A long steel sill joins the two wheel boxes on one side of a rail portal, and this part ends the sill so that it can be taken off. Measured from the joint's middle, the sill is a box tube 200 mm wide and 300 mm high, and the wheel box offers a flat face 300 × 375 mm with M12 threads 131 mm to each side, at heights of −140, 0 and +120 mm. The joint takes 7 kN of pull and, in a buffer stop, 18 kN of push 47 mm below the middle; fitters line up the wheel with foil shims in it, and 80 are needed a year.

The threads already sit outside the tube, so a plain plate does the job: 300 × 375 mm, the full size of the box's face, with room for shims anywhere behind it. It is laser-cut from 15 mm S235 with six 13.5 mm clearance holes, and the tube is welded to its middle.

The holes lie 31 mm from the tube's sides. An M12 head needs about 10 mm of that, which leaves 20 for the weld and a socket.

Strength asks little. Three bolts on one side share 3.5 kN at 31 mm, which bends the plate with about 8 MPa. The 15 mm are there so that the face stays flat when the tube's weld shrinks, since a rim drawn back toward the tube leaves a crowned face, which would undo the shimming.

The part in CadQuery (millimetres):

```python
"""Sill flange."""

import cadquery as cq


def flat(w, h):
    return {"type": "rect", "w": w, "h": h}


BOTH = (-1, 1)
CLEAR = {5: 5.5, 6: 6.6, 8: 9, 10: 11, 12: 13.5, 14: 15.5, 16: 18, 20: 22}
RAIL, RAIL_SOLE = dict(flat(50, 20), r=3), flat(180, 5)
RAIL_H = RAIL["h"] + RAIL_SOLE["h"]
BOX_Z = RAIL_H + 10
BOX_TOP = 410
END_T = 15
BOX_H = BOX_TOP - BOX_Z
BACK_W = 300
SILL_BOLTS = [(sx * 131, z) for sx in BOTH for z in (-140, 0, 120)]

w = BACK_W
h = BOX_H
t = END_T
holes = SILL_BOLTS
d = CLEAR[12]

result = (
    cq.Workplane("XY")
    .box(w, h, t)
    .faces(">Z")
    .workplane(origin=(0, 0, 0))
    .pushPoints(holes)
    .hole(d)
)
```
